The rear of a motor needs a splash-proof cover over its encoder, which also carries a swivelling electronics box on top. Measure rearward from the motor's rear face and up from the shaft axis. The face has a 75.9 mm spigot, 5.5 mm long with an O-ring, and four M4 threads at radius 46 mm, 45°. The encoder is 50 mm across and ends at 30 mm; a 3.2 mm harness loops round it at radius 29 mm, then runs up through the box's journal. The box's upright axis stands at 25 mm and its shoulder rests at 66 mm height. Below that its journal is 24 mm across for 9 mm, then 22 mm with an O-ring down to 16 mm. An M4 set screw from the rear, 5.5 mm below the shoulder, clamps it. A 30 N tug on the box's cable puts 1.8 Nm on the joint. 20,000 a year.

Cup and tower go into one A380 die casting, with a single slide for the tower's bore; only the front face with the spigot's seat, the tower's top with the swivel's bore, and the holes are machined. It is painted outside.

The cup is 73 mm across and 40 mm long with 2.5 mm walls, 2 mm at the flute in each side, which leaves room for the harness loop and 7.5 mm behind the encoder. At the front it widens to an 83 mm rim over the spigot, with four lugs 5 mm thick for the M4 screws.

The tower's bore has two steps, 24 mm and 22 mm. The O-ring goes on the smaller one, so it passes the set screw's hole on the way in without being cut. Behind the bore the wall is only 3 mm, too short for a thread that is tightened often, so a boss adds 2 mm and the M4 gets 5 mm. Pockets in the tower's back keep the metal from piling up there. They don't reach its front corners, where up to 9 mm of metal stands beside the bore and may hold pores: the first castings are to be sawn through at the O-ring's height to see whether machining the bore opens any.

The model, in build123d:

```python
"""Encoder cover. z runs rearward from the motor's rear face, y up from the shaft axis; SIGNAL_AT and RING_AT to COVER_AT count from the face of the motor's front flange."""

import math
from functools import cache
from build123d import *

STOCK = 0.6
DRAFT = math.tan(math.radians(1))
CORE_DRAFT = math.tan(math.radians(2))
CLEAR = {2.5: 2.9, 3: 3.4, 4: 4.5, 5: 5.5}
FLANGE_L, RING_L, STACK_L, SHIELD_L, COVER_L = 20, 22, 50, 41, 40
RING_AT = FLANGE_L
STACK_AT = RING_AT + RING_L
SHIELD_AT = STACK_AT + STACK_L
COVER_AT = SHIELD_AT + SHIELD_L
REAR_SPIGOT_D = 76
REAR_SPIGOT_L = 5.5
COVER_SCREW_R = 46
POST_D = 8.5
COVER_D, COVER_EDGE_R, COVER_WALL, RIM_D, RIM_L, LUG_L = 73, 12, 2.5, 83, 7, 5
FLUTE_R, FLUTE_FROM, FLUTE_FLOOR, FLUTE_SLOPE = 6, 10, 36, 0.17  # one in each side, deeper toward the rear
SIGNAL_AT, TOWER_TOP, TOWER_W, TOWER_L, TOWER_R, TOWER_TAPER = 158, 66, 40, 30, 3, 6
SWIVEL_D = 24
SWIVEL_SEAT = 17
SWIVEL_SEAL_D, SWIVEL_STEP, SWIVEL_STEP_PLAY = 22, 9, 0.4  # the O-ring sits on a smaller step, and passes clear of the set screw's hole
STOP_AT = 5.5
STOP_BOSS_D = 9
STOP_BOSS_H = 2


def outline(corners, plane=Plane.XY):
    """The face within corners (x, y) or (x, y, radius)."""
    points, ends = [Vector(*c[:2]) for c in corners], []
    for k, p in enumerate(points):
        r = corners[k][2] if len(corners[k]) > 2 else 0
        a, b = (points[k - 1] - p).normalized(), (points[(k + 1) % len(points)] - p).normalized()
        half = math.radians(a.get_angle(b)) / 2
        ends.append((p + a * (r / math.tan(half)), p + (a + b).normalized() * (r / math.sin(half) - r), p + b * (r / math.tan(half))) if r else (p,))
    edges = []
    for here, after in zip(ends, ends[1:] + ends[:1]):
        edges += [Edge.make_three_point_arc(*here)] if len(here) == 3 else []
        edges.append(Edge.make_line(here[-1], after[0]))
    return plane.from_local_coords(Face(Wire(edges)))


def inset(corners, by):
    """The corners of an anticlockwise outline, moved inward."""
    points, moved = [Vector(*c[:2]) for c in corners], []
    for k, p in enumerate(points):
        a, b = (p - points[k - 1]).normalized(), (points[(k + 1) % len(points)] - p).normalized()
        q = p + Vector(0, 0, 1).cross(a + b) * (by / (1 + a.dot(b)))
        r = corners[k][2] if len(corners[k]) > 2 else 0
        moved.append((q.X, q.Y, r and r - math.copysign(1, a.cross(b).Z) * by))
    return moved


def oblong(w, h, r, x=0, y=0):
    return [(x + i * w / 2, y + j * h / 2, r) for i, j in ((1, -1), (1, 1), (-1, 1), (-1, -1))]


def drafted(corners, wide_at, narrow_at, slope=DRAFT, plane=Plane.XY):
    """A prism that has these corners at one level and narrows toward another."""
    ends = outline(corners, plane.offset(wide_at)), outline(inset(corners, slope * abs(narrow_at - wide_at)), plane.offset(narrow_at))
    return Solid.make_loft([end.outer_wire() for end in ends], ruled=True)


def turned(profile):
    """The solid that a profile of (r, z) or (r, z, radius) sweeps about z."""
    return Solid.revolve(outline(profile, Plane.XZ), 360, Axis.Z)


def peg(d, wide_at, narrow_at, slope=CORE_DRAFT):
    """A drafted round boss or core pin."""
    return turned([(0, wide_at), (d / 2, wide_at), (d / 2 - slope * abs(narrow_at - wide_at), narrow_at), (0, narrow_at)])


def each(solid, r, angle, count=4):
    """Copies of a solid, evenly spaced on a circle."""
    return [solid.moved(Rot(0, 0, angle + 360 / count * k) * Pos(r, 0)) for k in range(count)]


TOWER = Pos(0, TOWER_TOP, SIGNAL_AT - COVER_AT) * Rot(-90, 0, 0)  # in the cover: the middle of the tower's top, z up
STOP_SCREW = Pos(0, TOWER_TOP - STOP_AT, COVER_L)  # and the root of the boss for the swivel's set screw


def flutes(wall=0):
    """The flute in each side of the cover, or the wall that follows it inside."""
    lean = math.degrees(math.atan(FLUTE_SLOPE))
    return each(peg(2 * (FLUTE_R + wall), -wall, COVER_L, 0).moved(Pos(0, 0, FLUTE_FROM) * Rot(0, -lean, 0) * Pos(FLUTE_R, 0)), FLUTE_FLOOR, 0, 2)


def cover_room():
    """What the die's core forms."""
    r, seat = COVER_D / 2 - COVER_WALL, REAR_SPIGOT_D / 2 - 0.4
    room = turned([(0, -STOCK), (seat, -STOCK), (seat - 0.3, REAR_SPIGOT_L), (r + 0.5, REAR_SPIGOT_L + 3), (r - 0.4, COVER_L - COVER_WALL, COVER_EDGE_R - COVER_WALL), (0, COVER_L - COVER_WALL)])
    return room.cut(*flutes(COVER_WALL - 0.5))


def tower_core():
    """What the slide forms inside the tower."""
    upper, lower, step, end = SWIVEL_D / 2 - 0.35, SWIVEL_SEAL_D / 2 - 0.35, STOCK - SWIVEL_STEP - SWIVEL_STEP_PLAY, COVER_D / 2 - TOWER_TOP - 8
    return turned([(0, STOCK), (upper, STOCK), (upper - 0.25, step), (lower, step), (lower - 0.025 * (step - end), end), (0, end)]).moved(TOWER)


@cache
def cover_casting():
    r, front = COVER_D / 2, SIGNAL_AT - COVER_AT - TOWER_L / 2
    cup = turned([(0, -STOCK), (RIM_D / 2, -STOCK), (RIM_D / 2 - 0.2, RIM_L - 1, 1), (r + 0.6, RIM_L + 2, 1.5), (r - 0.2, COVER_L, COVER_EDGE_R), (0, COVER_L)])
    with BuildPart() as tower:
        # narrower at the front, and drafted upward
        for y, less in ((r - 2 * COVER_EDGE_R, 0), (TOWER_TOP + STOCK, 1)):
            w = TOWER_W / 2 + 0.6 - less
            half = [(w - TOWER_TAPER, front - 1.4 + less, TOWER_R + 4), (w, front + TOWER_L / 2 + 3, TOWER_R + 4), (w - 0.4, COVER_L, TOWER_R)]
            add(outline(half + [(-x, z, c) for x, z, c in half[::-1]], Plane.XZ.offset(-y)))
        loft(ruled=True)
        for side in (1, -1):  # pockets in its back
            for w, inward, deep in ((6.2, 6.6, 6), (3.2, 4.8, 11.8)):
                add(drafted(oblong(w, TOWER_TOP - 3.5, 1.2, side * (TOWER_W / 2 - inward), (TOWER_TOP - 3.5) / 2), COVER_L + 0.5, COVER_L - deep, CORE_DRAFT), mode=Mode.SUBTRACT)
    with BuildPart() as casting:
        add([cup, tower.part])
        add(peg(STOP_BOSS_D, -1, STOP_BOSS_H).moved(STOP_SCREW))
        add(each(drafted(oblong(POST_D + 6.5, POST_D + 0.5, POST_D / 2), -STOCK, LUG_L, CORE_DRAFT), COVER_SCREW_R - 3, 45))
        add([cover_room(), tower_core(), *flutes()], mode=Mode.SUBTRACT)
    return casting.part


seat, bore, lower, step = REAR_SPIGOT_D / 2, SWIVEL_D / 2, SWIVEL_SEAL_D / 2, -SWIVEL_STEP - SWIVEL_STEP_PLAY
with BuildPart() as cover:
    add(cover_casting())
    add(turned([(0, -5), (60, -5), (60, 0), (seat + 0.5, 0), (seat, 0.5), (seat, REAR_SPIGOT_L + 0.3), (0, REAR_SPIGOT_L + 0.3)]), mode=Mode.SUBTRACT)
    with PolarLocations(COVER_SCREW_R, 4, 45):
        Hole(CLEAR[4] / 2, LUG_L + 1)
    with Locations(TOWER):
        add(turned([(0, 5), (30, 5), (30, 0), (bore + 0.6, 0), (bore, -0.6), (bore, step), (lower + 0.6, step), (lower, step - 1.04),
                    (lower, -SWIVEL_SEAT), (0, -SWIVEL_SEAT)]), mode=Mode.SUBTRACT)  # the swivel's seat
    with Locations(STOP_SCREW):
        Hole(2, TOWER_L / 2 - bore + 2)  # M4, for the swivel's set screw

result = cover.part
```
